This body joins a spin coater's motor, spindle and suction line under a 6 mm plate. Heights count from the plate's top. Bearings: 24 x 6 mm from -2 to 4, held by a 1.2 mm bore circlip, and 22 x 7 mm from -31 to -24 on a 1 mm wave washer. Two 16 x 7 mm lip seals on the 6 mm shaft enclose its suction hole at -44.5. A 25 mm coupling fills -91 to -59, its clamp screws 8.25 mm off axis at -87 and -63. The motor (30 mm spigot, four M4 on 46 mm) mounts at -105.

The plate has a 44.5 mm bore and three M4 screws at 30.5 mm radius. Above it, a bowl with a 44 mm bore is gripped by a 2 mm O-ring. A spinning skirt, 32 mm inside and 40 outside, ends at 6.5 under a ceiling at 11. Ports: G1/8 for 80 kPa suction, M5 for nitrogen to the skirt. 200 a year.

Aluminium 6061-T6, turned and anodised, carries all the seats in one piece, so the bearings stay in line.

- **Bearing bores:** 24, 22.4 and 22 mm step down from the top. One chucking cuts them, and the spindle drops in with its bearings on.
- **Suction:** a 7 mm web separates the seals. The 5 mm port runs through it into a 10 mm chamber round the shaft. Air pressure pushes both seals onto the web.
- **Seal seats:** 20 degree lead-ins at both outer ends let the seals start straight.
- **Top:** a 30 mm nose rises to 9.5 inside the skirt, with 1 mm clearance round it, as a barrier to liquid. The 43.75 mm spigot has a groove 40.6 mm across, which squeezes the O-ring 15%.
- **Nitrogen:** a 2.5 mm drilling rises from the M5 port and opens under the skirt.
- **Lower body:** flats 49 mm apart seat both fittings. Two 4 mm holes admit the coupling's key, and a third lets leaked liquid out.

The model, in FreeCAD:

```python
"""Housing."""

import math
import FreeCAD as App
import Part
from FreeCAD import Vector

M4 = (4, 0.7)
M5 = (5, 0.8)
G1_8 = (9.73, 0.907)
EDGE, FINE_EDGE = 0.5, 0.3
LEAD_ANGLE, LEAD_L = 20, 1.5  # lead-ins for seals and press fits
LEAD = 2 * LEAD_L * math.tan(math.radians(LEAD_ANGLE))  # what one adds to the bore's diameter
DECK_T = 6
DECK_SCREWS = (30.5, 3, 30)  # radius, count, first angle
COLLAR_BORE = 44
BOWL_GLAND_D = 40.6
BOWL_GLAND_W = 2.6
BOWL_GLAND_Z = 2.3
SHAFT_D, JOURNAL_D, TAIL_D = 12, 8, 6
UPPER_BEARING, UPPER_BEARING_Z = (SHAFT_D, 24, 6), -2
LOWER_BEARING, LOWER_BEARING_Z = (JOURNAL_D, 22, 7), -31
UPPER_BEARING_TOP, LOWER_BEARING_TOP = UPPER_BEARING_Z + UPPER_BEARING[2], LOWER_BEARING_Z + LOWER_BEARING[2]
SEAL, PORT_Z, WEB_T = (TAIL_D, 16, 7), -44.5, 7  # the seals run on the thin tail, far from the spinning skirt; the air presses each onto the web between them
UPPER_SEAL_Z, LOWER_SEAL_TOP = PORT_Z + WEB_T / 2, PORT_Z - WEB_T / 2
WAVE_H = 1
WAVE_Z = LOWER_BEARING_Z - WAVE_H
BORE_CLIP_D = 25.2
BORE_CLIP_W = 1.3
NOSE_D, NOSE_TOP, SPIGOT_D, SPIGOT_TOP = 30, 9.5, COLLAR_BORE - 0.25, 5
FLANGE_D, FLANGE_END, BODY_D, BODY_END, FLAT_X = 70, -12.5, 56, -105, 24.5
PASSAGE_D, CHAMBER_D, BELL_TOP = 22.4, 10, -57
PORT_TAP, PORT_DEPTH, PORT_D = 8, 11, 5
PURGE_Z, PURGE_TAP, PURGE_DEPTH, PURGE_D, PURGE_X = -23, 5.5, 9.5, 2.5, -17.3
BLIND_TAP, BLIND_DEPTH, KEY_HOLE_D, WEEP_Z = 8.5, 11, 4, BODY_END + 4
MOTOR_SPIGOT_D = 30
MOTOR_SHAFT_L = 25
MOTOR_SCREWS = (23, 4, 45)
COUPLING_L = 32
COUPLING_HUB = 11
CLAMP_Y = 8.25
CLAMP_INSET = 4
COUPLING_Z = BODY_END + MOTOR_SHAFT_L - COUPLING_HUB
CLAMP_HEIGHTS = (CLAMP_INSET, COUPLING_L - CLAMP_INSET)


def rod(d, z0, z1):
    """A cylinder between two heights."""
    return Part.makeCylinder(d / 2, z1 - z0, Vector(0, 0, z0))


def taper(d0, z0, d1, z1):
    """A cone that rises from z0 to z1."""
    return Part.makeCone(d0 / 2, d1 / 2, z1 - z0, Vector(0, 0, z0))


def drilled(d, depth):
    """A blind hole with its 140 degree point."""
    point = taper(0, -depth - d / 2 / math.tan(math.radians(70)), d, -depth)
    return rod(d, -depth, 0).fuse(point)


def core(thread):
    return round(thread[0] - thread[1], 1)


def tapped(thread, length, depth):
    return drilled(core(thread), depth).fuse(rod(thread[0], -length, 0))


def rims(shape, *places):
    """The circular edges at these (diameter, height)."""
    circles = [e for e in shape.Edges if isinstance(e.Curve, Part.Circle)]
    return [e for e in circles for d, z in places if abs(e.Curve.Radius - d / 2) + abs(e.Curve.Center.z - z) < 1e-4]


def polar(radius, count, start, z=0):
    """Evenly spaced points on a circle."""
    angles = [math.radians(start + i * 360 / count) for i in range(count)]
    return [Vector(radius * math.cos(a), radius * math.sin(a), z) for a in angles]


VACUUM_PORT = App.Placement(Vector(FLAT_X, 0, PORT_Z), App.Rotation(Vector(0, 1, 0), 90))
PURGE_PORT = App.Placement(Vector(-FLAT_X, 0, PURGE_Z), App.Rotation(Vector(0, 1, 0), -90))

flats = Part.makeBox(2 * FLAT_X, 2 * BODY_D, FLANGE_END - BODY_END, Vector(-FLAT_X, -BODY_D, BODY_END))
body = rod(BODY_D, BODY_END, FLANGE_END).common(flats)
gland_bottom, gland_top = BOWL_GLAND_Z - BOWL_GLAND_W / 2, BOWL_GLAND_Z + BOWL_GLAND_W / 2
housing = body.multiFuse([
    rod(FLANGE_D, FLANGE_END, -DECK_T),
    rod(SPIGOT_D, -DECK_T, gland_bottom),
    rod(BOWL_GLAND_D, gland_bottom, gland_top),
    rod(SPIGOT_D, gland_top, SPIGOT_TOP),
    rod(NOSE_D, SPIGOT_TOP, NOSE_TOP),
]).removeSplitter()

bore = rod(UPPER_BEARING[1], UPPER_BEARING_Z, NOSE_TOP).multiFuse([  # both bearing seats step down from the top
    rod(BORE_CLIP_D, UPPER_BEARING_TOP, UPPER_BEARING_TOP + BORE_CLIP_W),
    rod(PASSAGE_D, LOWER_BEARING_TOP + LEAD_L, UPPER_BEARING_Z),
    taper(LOWER_BEARING[1], LOWER_BEARING_TOP, PASSAGE_D, LOWER_BEARING_TOP + LEAD_L),
    rod(LOWER_BEARING[1], WAVE_Z, LOWER_BEARING_TOP),
    taper(SEAL[1], WAVE_Z - LEAD_L, SEAL[1] + LEAD, WAVE_Z),
    rod(SEAL[1], UPPER_SEAL_Z, WAVE_Z - LEAD_L),
    rod(CHAMBER_D, LOWER_SEAL_TOP, UPPER_SEAL_Z),
    rod(SEAL[1], BELL_TOP + LEAD_L, LOWER_SEAL_TOP),
    taper(SEAL[1] + LEAD, BELL_TOP, SEAL[1], BELL_TOP + LEAD_L),
    rod(MOTOR_SPIGOT_D, BODY_END, BELL_TOP),
])
housing = housing.cut(bore).removeSplitter()
housing = housing.makeChamfer(EDGE, rims(housing, (NOSE_D, NOSE_TOP), (SPIGOT_D, SPIGOT_TOP), (FLANGE_D, -DECK_T), (FLANGE_D, FLANGE_END), (MOTOR_SPIGOT_D, BODY_END)))
housing = housing.makeChamfer(FINE_EDGE, rims(housing, (UPPER_BEARING[1], NOSE_TOP)))

# ISO 228 G1/8
vacuum = tapped(G1_8, PORT_TAP, PORT_DEPTH).fuse(rod(PORT_D, -FLAT_X, 0))
housing = housing.cut(vacuum.transformed(VACUUM_PORT.toMatrix()))
housing = housing.cut(tapped(M5, PURGE_TAP, PURGE_DEPTH).transformed(PURGE_PORT.toMatrix()))
# purge gas rises between the skirt and the bowl's bore
housing = housing.cut(drilled(PURGE_D, SPIGOT_TOP - PURGE_Z).translated(Vector(PURGE_X, 0, SPIGOT_TOP)))

holes = []
for z in CLAMP_HEIGHTS:  # for the coupling's key
    holes.append(Part.makeCylinder(KEY_HOLE_D / 2, FLAT_X, Vector(0, CLAMP_Y, COUPLING_Z + z), Vector(1, 0, 0)))
# lets out what passes a worn seal and is flung off the coupling
holes.append(Part.makeCylinder(KEY_HOLE_D / 2, FLAT_X, Vector(0, 0, WEEP_Z), Vector(1, 0, 0)))
for p in polar(*DECK_SCREWS):
    holes.append(rod(M4[0], FLANGE_END, -DECK_T).translated(p))
for p in polar(*MOTOR_SCREWS, z=BODY_END):
    upward = App.Placement(p, App.Rotation(Vector(1, 0, 0), 180))
    holes.append(tapped(M4, BLIND_TAP, BLIND_DEPTH).transformed(upward.toMatrix()))

result = housing.cut(holes).removeSplitter()
Part.show(result)
```
